When our hull cleaning robot is lifted from the sea, water must run out through each flank. While it works, the same openings must stay shut, because the pump holds up to 8 kPa of suction inside. Design the valve that covers them from outside.

Datum: middle of the openings, on a flat upright wall. There are five upright slots, 9 mm wide and 24 mm high, 12 mm apart. Two M4 screws with 9 mm washers stand 18 mm above the datum, 20 mm to each side.

Room: the wall ends 17 mm below the datum, and a rib starts 26 mm above it. A 68.4 mm round hole lies 61 mm to one side and 43 mm up; stay off it.

Salt water and sun. 400 a year.

The valve needs no hinge or spring if it is a sheet that suction pulls flat and draining water pushes away. I cut it by laser from 1.5 mm EPDM, which stands sea water and sun.

The sheet is 66 x 39 mm. It laps the slots by 4.5 mm at each end and 3.5 mm below, and still clears the rib and the round hole. Over a 9 mm slot, 8 kPa bends it to only 0.75 x 0.008 x 9² / 1.5² = 0.2 MPa, so it is not drawn in.

Both 4.5 mm screw holes lie along the top, above the slots. The lower part hangs free and swings out. The corners are rounded to 4 mm, and the outline is symmetrical, so one piece serves both flanks.

CAD program (build123d, mm):

```python
"""Drain flap. The suction holds it shut."""

from build123d import *

CLEAR_M4 = 4.5
DRAIN_Z = 34
DRAIN_FLAP, DRAIN_FLAP_Z, DRAIN_SCREWS = (66, 39), 38, [(-20, 18), (20, 18)]  # screws from the middle of the slots
FLAP_THICK = 1.5

with BuildPart() as part:
    with BuildSketch():
        with Locations((0, DRAIN_FLAP_Z - DRAIN_Z)):
            RectangleRounded(*DRAIN_FLAP, 4)
        with Locations(*DRAIN_SCREWS):
            Circle(CLEAR_M4 / 2, mode=Mode.SUBTRACT)
    extrude(amount=FLAP_THICK)

result = part.part
```
